A helicopter blade's root is 19 mm thick and 36 mm wide, and sits in a fork whose inner faces are 29 mm apart. We need a part that fills the gap on each side, so that the fork can grip the blade while it still folds by hand. Around the bolt's axis passes a steel bush 13.94 mm across. The fork's inner faces are 33 mm wide and end 16 mm beyond that axis. The blade's 6.8 kN pull goes through bolt and bush, not through this part, but at rest the drooping blade puts 3 N m on it. It works in rain and spray. 480 a year.

The gap on each side is (29 − 19) / 2 = 5 mm, which is a stock plate thickness, so a flat ring can be laser-cut with no machining of its faces. I use 6061, tumbled to take off the burrs and anodised against the chemicals.

The 14.1 mm hole slips over the bush. The outside is 28 mm: 14 mm from the axis, it stays inside the fork's end at 16 mm and lies wholly on the 33 mm face. A wide ring steadies the blade better. The droop of 3 N m across 28 mm presses its edges with only about 107 N. The ring offers 460 mm² for the grip, and being round it gives the same friction at every folding angle.

The model, in CadQuery:

```python
"""Root washer. It fills the fork, which grips the blade through it."""

import cadquery as cq

BUSH_D = 14
ROOT_WASHER = (28, 5)


def make_ring(inside, outside, height):
    """Washers, shims, spacers, sleeves, rods and magnets."""
    return cq.Workplane("XY").circle(outside / 2).circle(inside / 2).extrude(height)


result = make_ring(BUSH_D + 0.1, *ROOT_WASHER)
```
